We clamp 8 mm rods to the outside of a round underwater hull, and I need the upper half of that clamp. The lower half is done: it cradles the rod and ends 0.5 mm below the rod's axis.

With the rod's axis as datum, the hull's skin lies 11 mm below. One M3 x 25 socket-head screw, head 5.5 mm across, comes down square through your piece, the rod and the lower half, and must enter the hull's thread by 6 mm. The two halves must never touch, or the rod would slip. Along the rod, the lower half is 10 mm long.

A tether can pull 125 N along the rod. The clamp lives in salt water. Four go on each vehicle, 8,000 a year.

The screw sets the height: 25 mm less 6 mm in the hull and 11 mm from skin to axis leaves a head seat 8 mm above the rod's axis. That puts 4 mm of metal over the rod.

The section is the same all along the rod, so it is extruded in 6063-T6, sawn to 10 mm to match the lower half, drilled 3.4 mm in a jig, and then anodised against the salt water. It is a half ring of 7 mm outer and 4 mm inner radius with a flat crown 8 mm wide, whose edges are rounded by 1 mm. That leaves 6 mm of flat for the 5.5 mm head.

The cap stops 0.5 mm above the axis, so a gap of 1 mm stays open to the lower half and all the screw's force goes into the rod. The grip must carry the tether's pull. Tightened to 0.8 N m, the screw presses with about 0.8/(0.2 x 0.003) = 1,330 N. At a friction of 0.15 the rod holds on the lower half, and the lower half on the hull, up to 0.15 x 1,330 = 200 N, against 125 N.

The screw is no second line of defence. If the grip slips, the rod's underside pushes on it 11 - 4 = 7 mm above the hull's skin. Shear is only 125/5.03 = 25 MPa, but bending is 125 x 7/1.59 = 550 MPa, and a stainless A4-70 screw yields at 450 MPa. So the 0.8 N m must be set with a torque driver.

The model, in build123d:

```python
"""Saddle cap."""

from build123d import *

CLEAR = {2.2: 2.5, 2.5: 2.9, 2.9: 3.2, 3: 3.4, 4: 4.5}  # clearance holes by screw size
ROD_D = 8
ROD_R = 70.5
SADDLE_D = 14
SADDLE_W = 10
SADDLE_FOOT = 10
SADDLE_GAP, SADDLE_TOP, SADDLE_CROWN = 1, 8, 8  # the screw draws cap, rod and saddle onto the hull, and enters it by 2 d
HULL_D = 119


def radial(angle, r, z):
    """A place on a round piece whose z points outward; the angle counts from the piece's +y."""
    return Rot(0, 0, angle) * Pos(0, r, z) * Rot(-90, 0, 0)


def saddle_sketch(side):
    """The saddle under a rod (-1), or the cap over it (1)."""
    with BuildSketch() as sketch:
        Circle(SADDLE_D / 2)
        RectangleRounded(SADDLE_CROWN, 2 * SADDLE_TOP, 1)
        Rectangle(SADDLE_FOOT, ROD_R - HULL_D / 2 + 2, align=(Align.CENTER, Align.MAX))
        with Locations((0, -ROD_R)):
            Circle(HULL_D / 2, mode=Mode.SUBTRACT)
        Circle(ROD_D / 2, mode=Mode.SUBTRACT)
        with Locations((0, side * (SADDLE_D + SADDLE_GAP / 2))):
            Rectangle(2 * SADDLE_D, 2 * SADDLE_D, mode=Mode.INTERSECT)
    return sketch.sketch


side = 1

with BuildPart() as part:
    extrude(saddle_sketch(side), amount=SADDLE_W / 2, both=True)
    with Locations(radial(0, SADDLE_TOP, 0)):
        Hole(CLEAR[3] / 2, 2 * SADDLE_D)

result = part.part
```
